A guard 700 mm high stands on the table of a winding machine. This upright forms three of its four corners; one design must fit all three.

- Rails 30 mm square meet it from two directions at right angles; one corner lacks one lower rail. Their axes lie 15 and 685 mm above the table and 15 mm inside the guard's outer faces.
- Each rail ends in an M8 button-head screw, head 14 mm across and 4.4 mm high, with 2.2 mm between head and rail end. A 5 mm hexagon key must reach it once the rail is in place.
- Sheet panels hang on holders that clip into an 8.2 mm slot with lips 2.2 mm thick, at any height.
- A cap with a 6.8 mm spigot presses into the top.
- Load: at worst half the guard's 68 kg, 68 x 9.81 / 2 = 333 N downward.
- 120 a year, in dusty air.

Slotted 30 x 30 mm profile in 6063-T6 already has what the neighbours ask for: 8.2 mm slots on all four sides, 2.2 mm lips and a 6.8 mm core hole for the cap. So the post is a 700 mm length, sawn square and drilled.

A rail's screw head slides into the slot and pulls against the lips from behind. To tighten it, the key comes from the opposite side, through the post's core. I drill 6 mm holes for this at 15 and 685 mm, on the rail axes. The key measures 5.77 mm over its corners, so it just passes.

At both heights the holes run through in both directions. That makes the post fit any of the three corners, even where one hole stays unused.

Strength decides nothing here: about 330 mm² of metal is left at the crossed holes, and 333 N on it is 1 MPa. The ends need no threads.

The part in CadQuery (millimetres):

```python
"""Corner post."""

import cadquery as cq

PROFILE, SLOT_MOUTH, SLOT_LIP, SLOT_WIDE, SLOT_FLOOR, PROFILE_CORE = 30, 8.2, 2.2, 16.5, 9, 6.8  # slot B8
GUARD_H = 700


def symmetric(half):
    return half + [(-u, v) for u, v in reversed(half)]


def profile(length, keyholes=()):
    """Slot B8 profile along z. Keyholes let a key through to a neighbour's core screw."""
    face = PROFILE / 2
    groove = (
        cq.Workplane("XY")
        .polyline(symmetric([(4.25, face - SLOT_FLOOR), (SLOT_WIDE / 2, face - 5), (SLOT_WIDE / 2, face - SLOT_LIP), (SLOT_MOUTH / 2, face - SLOT_LIP), (SLOT_MOUTH / 2, face + 1)]))
        .close()
        .extrude(length)
    )
    bar = cq.Workplane("XY").rect(PROFILE, PROFILE).extrude(length).edges("|Z").fillet(2)
    for angle in (0, 90, 180, 270):
        bar = bar.cut(groove.rotate((0, 0, 0), (0, 0, 1), angle))
    bar = bar.cut(cq.Workplane("XY").circle(PROFILE_CORE / 2).extrude(length))
    if keyholes:
        bar = bar.cut(
            cq.Workplane("XZ").pushPoints([(0, z) for z in keyholes]).circle(6 / 2).extrude(face, both=True)
        )
    return bar


ends = (PROFILE / 2, GUARD_H - PROFILE / 2)
post = profile(GUARD_H, ends).cut(
    cq.Workplane("YZ").pushPoints([(0, z) for z in ends]).circle(6 / 2).extrude(PROFILE / 2, both=True)
)

result = post
```
